This wall of a track unit carries its motor, its gears and one end of both belt pulleys, in water and grit, with up to 6.4 Nm at the drive when the brake holds; 60 are needed a year. In mm, with x from the drive axis, z up and y outward from mid-belt, it meets a bearing 24×6 from y33.5 at x0, within a ⌀52 recess of the drive pulley, which reaches y37; gears at y41.5–47.5, x0/47/79, tip radii 27/22/12; a ⌀7 pin at x47; a motor (face y33.5, pilot ⌀20, four M3 on ⌀35 at 45°); an ⌀8 axle sliding x352–367; and an oval end plate 60.5×42×2.5 at x354 (M3, x333.5/372.5, z±12.5). Cross walls meet y38.5 (M3, x36/114/318, z±18), decks lie on z±31.4, x33–324, to y44.3 (M2.5, x90/200/298, y41.5), face y48 takes a 2 mm panel (M3, x105/175/245/315, z±29) and a gear cover (M4, x/z 72/±28.5, 110/0), with the arm that joins the unit to the robot's spine bolted over it (M4, 9/±30.5, −31.5/0), and a 46×46×160 battery passes at x216.

So many seats must agree with one another that I mill them all in one piece of 6061, from both faces; only the decks' six M2.5 threads are drilled from the edges. At 60 a year a casting would still need most of this machining.

The wall is 9.5 mm thick, from y 38.5 to 48. From outside, a pocket 7 mm deep takes the gears, with 0.6 mm round the largest. That leaves a floor of 2.5 mm, too thin for a bearing 6 mm wide, so pads on the inside thicken it to 7.5 mm at the drive bearing, the pin and the motor. The bearing is pressed in from inside against a lip of 1.5 mm.

A window of 191 × 48 mm lets the battery through. A groove round it takes a foam cord, which the panel presses down to keep water out. The panel's eight M3 threads run through the wall outside the cord, so they and all other through threads are sealed with threadlocker. The panel and end plate are let in flush. Ledges at z ±31.4 bear the decks, and an 8.1 mm slot guides the axle.

CAD program (build123d, mm):

```python
"""Gear frame.

Some functions also serve the wire frame, the track unit's other wall at -y, which has an arm of its own. It isn't made here.
"""

import math
from build123d import *

THREAD_PITCH = {2: 0.4, 2.5: 0.45, 3: 0.5, 4: 0.7, 5: 0.8, 6: 1}
CLEARANCE = {2: 2.4, 2.5: 2.9, 3: 3.4, 4: 4.5, 5: 5.5, 6: 6.6}
BEARINGS = {686: (6, 13, 5), 6800: (10, 19, 5), 6801: (12, 21, 5), 6901: (12, 24, 6), 6201: (12, 32, 10)}
LEAD_IN = 0.3
SEAT_GRIP = 0.01
FOAM_D, FOAM_GROOVE, FOAM_OUT = 1.5, 1, 1.5            # foam cord, the depth of its groove, and how far it lies from the opening
AXLE_SPIGOT_D = 8
FRAME_IN, FRAME_OUT, FRAME_H = 38.5, 48, 35
FRAME_END, RIM = 329, 2.7
NARROW_H, NARROW_TO, PANEL_FROM = 29.5, 64, 27        # the wire frame is lower at the drive end
NOSE_X, NOSE_RUN, NOSE_R = 354, 18.5, 23.5            # the oval that carries the idler
PANEL_T = 2
PANEL_IN = FRAME_OUT - PANEL_T
PANEL_SCREW_X, PANEL_SCREW_Z = (105, 175, 245, 315), 29
DECK_FROM = 33
DECK_TO = 324
DECK_HALF = 44.3
LEDGE = 31.4
DECK_SCREW_X, DECK_SCREW_Y = (90, 200, 298), 41.5
BULKHEAD_X = (36, 114, 318)
BULKHEAD_SCREW_Z = 18
WINDOW_H, BAY, MOTOR_WINDOW = 24, (120, 311), (47, 107)
END_PLATE_T, END_PLATE_R, END_SCREWS = 2.5, 21, (39, 25)
SLOT_FROM, SLOT_TO = 352, 367
MODULE = 1
DRIVE_TEETH, MIDDLE_TEETH, PINION_TEETH = 52, 42, 22
MIDDLE_X = MODULE * (DRIVE_TEETH + MIDDLE_TEETH) / 2
MOTOR_X = MIDDLE_X + MODULE * (MIDDLE_TEETH + PINION_TEETH) / 2
GEAR_FLOOR = 41
PAD_Y = 33.5
PIN_SEAT = 7
MOTOR_D = 42
MOTOR_PILOT = 20
MOTOR_CIRCLE = 35
COVER_SCREWS = [(72, 28.5), (72, -28.5), (110, 0)]
GEAR_ARM_SCREWS = [(9, 30.5), (9, -30.5), (-31.5, 0)]
HANG = (Align.CENTER, Align.CENTER, Align.MAX)
GEAR_SIDE, WIRE_SIDE = 1, -1


def flank(y):
    """The upright plane at y, seen from -y."""
    return Plane.XZ.offset(-y)


def on_flank(y, points, way=None):
    """Places at x and z on a face at y that looks outward."""
    return [Pos(x, y, z) * Rot(-90 * (way or math.copysign(1, y)), 0, 0) for x, z in points]


def on_level(z, points, way=1):
    """Places at x and y on a face that looks up or down."""
    return [Pos(x, y, z) * Rot(90 - 90 * way, 0, 0) for x, y in points]


def circle_of(d, count, start=0, centre=(0, 0)):
    turns = [math.radians(start + 360 * k / count) for k in range(count)]
    return [(centre[0] + d / 2 * math.cos(t), centre[1] + d / 2 * math.sin(t)) for t in turns]


def corners_of(size, centre=(0, 0)):
    return [(centre[0] + a * size[0] / 2, centre[1] + b * size[1] / 2) for a in (-1, 1) for b in (-1, 1)]


def mirrored(half):
    """An outline from its upper half."""
    return [*half, *[(x, -y, *radius) for x, y, *radius in half[::-1] if y]]


def rounded(corners):
    """A polygon; a third number at a corner is its radius."""
    if sum(a[0] * b[1] - a[1] * b[0] for a, b in zip(corners, [*corners[1:], corners[0]])) < 0:
        corners = corners[::-1]
    with BuildSketch() as outline:
        Polygon(*[corner[:2] for corner in corners], align=None)
        for x, y, *radius in corners:
            if radius:
                fillet(outline.vertices().sort_by_distance((x, y, 0))[0], radius[0])
    return outline.sketch


def widened(corners, by):
    """A rounded polygon whose corners run anticlockwise, grown all round."""
    spots, grown = [Vector(corner[:2]) for corner in corners], []
    for before, here, after, (*_, radius) in zip(spots[-1:] + spots, spots, spots[1:] + spots[:1], corners):
        into, out = (here - before).normalized(), (after - here).normalized()
        x, y, _ = here + (into + out).cross(Vector(0, 0, by)) / (1 + into.dot(out))
        grown.append((x, y, radius + math.copysign(by, into.cross(out).Z)))
    return rounded(grown)


def wrapped(*circles):
    """The outline of a band drawn round circles (x, radius) on the x axis."""
    with BuildSketch() as outline:
        for (a, ra), (b, rb) in zip(circles, circles[1:]):
            sin = (ra - rb) / (b - a)
            cos = math.sqrt(1 - sin * sin)
            add(rounded(mirrored([(b + rb * sin, rb * cos), (a + ra * sin, ra * cos)])))
        for x, r in circles:
            with Locations((x, 0)):
                Circle(r)
    return outline.sketch


def kinks(sketch):
    """The corners of a sketch at which its edges don't run on smoothly."""
    found = []
    for vertex in sketch.vertices():
        ways = [edge.tangent_at(end) for edge in sketch.edges() for end in (0, 1) if (edge.position_at(end) - Vector(vertex)).length < 1e-4]
        if len(ways) == 2 and abs(ways[0].dot(ways[1])) < 0.999:
            found.append(vertex)
    return found


def bore(places, d, deep):
    with Locations(*places):
        Cylinder(d / 2, deep, align=HANG, mode=Mode.SUBTRACT)


def seat(places, d, deep):
    """A fitting bore with its lead-in."""
    bore(places, d, deep)
    with Locations(*places):
        Cone(d / 2 - LEAD_IN, d / 2 + LEAD_IN, 2 * LEAD_IN, align=HANG, mode=Mode.SUBTRACT)


def tap(places, size, deep):
    """A blind thread, drilled three pitches deeper. A thread that runs through is a bore of its size."""
    bore(places, size, deep)
    bore(places, size - THREAD_PITCH[size], deep + 3 * THREAD_PITCH[size])


def countersink(places, size, deep):
    """For ISO 10642 heads."""
    bore(places, CLEARANCE[size], deep)
    with Locations(*places):
        Cone(size / 2, 1.12 * size, 0.62 * size, align=HANG, mode=Mode.SUBTRACT)


def foam_groove(face, opening, way=1):
    """For the cord round an opening. The face looks along its plane's z, or against it."""
    with BuildSketch(face) as groove:
        add(widened(opening, FOAM_OUT + FOAM_D / 2))
        add(widened(opening, FOAM_OUT - FOAM_D / 2), mode=Mode.SUBTRACT)
    extrude(groove.sketch, amount=FOAM_GROOVE, dir=-way * face.z_dir, mode=Mode.SUBTRACT)


def seat_of(number):
    """The bore that a bearing is pressed into, and its depth."""
    return BEARINGS[number][1] - SEAT_GRIP, BEARINGS[number][2]


MOTOR_SCREWS = circle_of(MOTOR_CIRCLE, 4, 45)
PANEL_SCREWS = [(x, way * PANEL_SCREW_Z) for x in PANEL_SCREW_X for way in (1, -1)]
BULKHEAD_SCREWS = [(x, way * BULKHEAD_SCREW_Z) for x in BULKHEAD_X for way in (1, -1)]
END_PLATE_SCREWS = corners_of(END_SCREWS, (NOSE_X - 1, 0))
END_PLATE_IN = FRAME_OUT - END_PLATE_T


def frame_outline(side, low=NARROW_H):
    back = FRAME_H if side == GEAR_SIDE else low
    step = [] if side == GEAR_SIDE else [(NARROW_TO + 1, FRAME_H, 1.5), (NARROW_TO - 3, low, 3)]
    tip = NOSE_X + NOSE_RUN / 2
    with BuildSketch() as outline:
        add(rounded(mirrored([(tip, NOSE_R), (FRAME_END + 3.5, NOSE_R, 6), (FRAME_END, FRAME_H, 4), *step, (0, back)])))
        Circle(back)
        with Locations((tip, 0)):
            Circle(NOSE_R)
    return outline.sketch


def panel_outline(side, play=0.0):
    """Inside the frame's rim, between the idler's oval and the gear cover or the wire arm."""
    edge, low = FRAME_H - RIM - play, NARROW_H - RIM - play
    back = [(MOTOR_X, edge)] if side == GEAR_SIDE else [(NARROW_TO + 2, edge), (NARROW_TO - 2, low), (PANEL_FROM + play, low)]
    with BuildSketch() as outline:
        add(rounded(mirrored([(FRAME_END + 3 - play, 15), (FRAME_END - 2.2 - play, edge), *back])))
        with Locations((NOSE_X - NOSE_RUN / 2, 0)):
            Circle(NOSE_R + play, mode=Mode.SUBTRACT)
        if side == GEAR_SIDE:
            with Locations((MOTOR_X, 0)):
                Circle(FRAME_H + play, mode=Mode.SUBTRACT)
        fillet(kinks(outline), 1.7 - play)
    return outline.sketch


def window(x_from, x_to):
    return mirrored([(x_to, WINDOW_H, 5.5), (x_from, WINDOW_H, 5.5)])


def side_frame(side):
    """What both frames have: rim, panel bed, deck ledges, and the oval with the idler's slot."""
    thick, windows = FRAME_OUT - FRAME_IN, [window(*BAY)] + [window(*MOTOR_WINDOW)] * (side == WIRE_SIDE)
    with BuildPart() as frame:
        with BuildSketch(flank(side * FRAME_IN)):
            add(frame_outline(side))
        extrude(amount=-side * thick)
        if side == WIRE_SIDE:
            with BuildSketch(flank(side * FRAME_IN)):
                add(frame_outline(side, LEDGE))
            extrude(amount=DECK_HALF + 0.2 - FRAME_IN)
        with BuildSketch(flank(side * FRAME_OUT)):
            add(panel_outline(side))
        extrude(amount=side * PANEL_T, mode=Mode.SUBTRACT)
        with BuildSketch(flank(side * FRAME_OUT)):
            with Locations((NOSE_X, 0)):
                SlotCenterToCenter(NOSE_RUN, 2 * END_PLATE_R + 0.3)
        extrude(amount=side * END_PLATE_T, mode=Mode.SUBTRACT)
        with BuildSketch(flank(side * FRAME_IN)):
            with Locations(*[(DECK_FROM - 4, way * (LEDGE + 5)) for way in (1, -1)]):
                RectangleRounded(DECK_TO, 10, 3.2, align=(Align.MIN, Align.CENTER))
        extrude(amount=-side * (DECK_HALF + 0.2 - FRAME_IN), mode=Mode.SUBTRACT)
        with BuildSketch(flank(side * FRAME_IN)):
            add([rounded(opening) for opening in windows])
            with Locations(((SLOT_FROM + SLOT_TO) / 2, 0)):
                SlotCenterToCenter(SLOT_TO - SLOT_FROM, AXLE_SPIGOT_D + 0.1)
        extrude(amount=-side * thick, mode=Mode.SUBTRACT)
        for opening in windows:
            foam_groove(flank(side * PANEL_IN), opening, -side)
        bore(on_flank(side * PANEL_IN, PANEL_SCREWS), 3, thick)
        bore(on_flank(side * END_PLATE_IN, END_PLATE_SCREWS), 3, thick)
        for way in (1, -1):
            bore(on_level(way * LEDGE, [(x, side * DECK_SCREW_Y) for x in DECK_SCREW_X[1:]], way), 2.5, LEDGE - WINDOW_H)
        countersink(on_flank(side * PANEL_IN, BULKHEAD_SCREWS[2:]), 3, thick)
    return frame.part


bearing, width = seat_of(6901)
with BuildPart() as frame:
    add(side_frame(GEAR_SIDE))
    with BuildSketch(flank(FRAME_IN)):
        Circle(round(bearing) / 2 + 4)
        add(wrapped((MIDDLE_X, 7), (MOTOR_X, MOTOR_D / 2 + 1)))
    extrude(amount=FRAME_IN - PAD_Y)
    with BuildSketch(flank(FRAME_OUT)):
        add(wrapped((0, DRIVE_TEETH / 2 + 1.6), (MOTOR_X, MOTOR_D / 2 + 1)))
    extrude(amount=FRAME_OUT - GEAR_FLOOR, mode=Mode.SUBTRACT)
    seat(on_flank(PAD_Y, [(0, 0)], -1), bearing, width)
    bore(on_flank(PAD_Y, [(0, 0)], -1), round(bearing) - 4, 10)
    seat(on_flank(PAD_Y, [(MOTOR_X, 0)], -1), MOTOR_PILOT, 10)
    bore(on_flank(GEAR_FLOOR, [(MIDDLE_X, 0)]), PIN_SEAT, 10)
    countersink(on_flank(GEAR_FLOOR, BULKHEAD_SCREWS[:2] + [(MOTOR_X + x, z) for x, z in MOTOR_SCREWS]), 3, 10)
    bore(on_flank(FRAME_OUT, COVER_SCREWS + GEAR_ARM_SCREWS), 4, 10)
    for way in (1, -1):
        tap(on_level(way * LEDGE, [(DECK_SCREW_X[0], DECK_SCREW_Y)], way), 2.5, 7)

result = frame.part
```
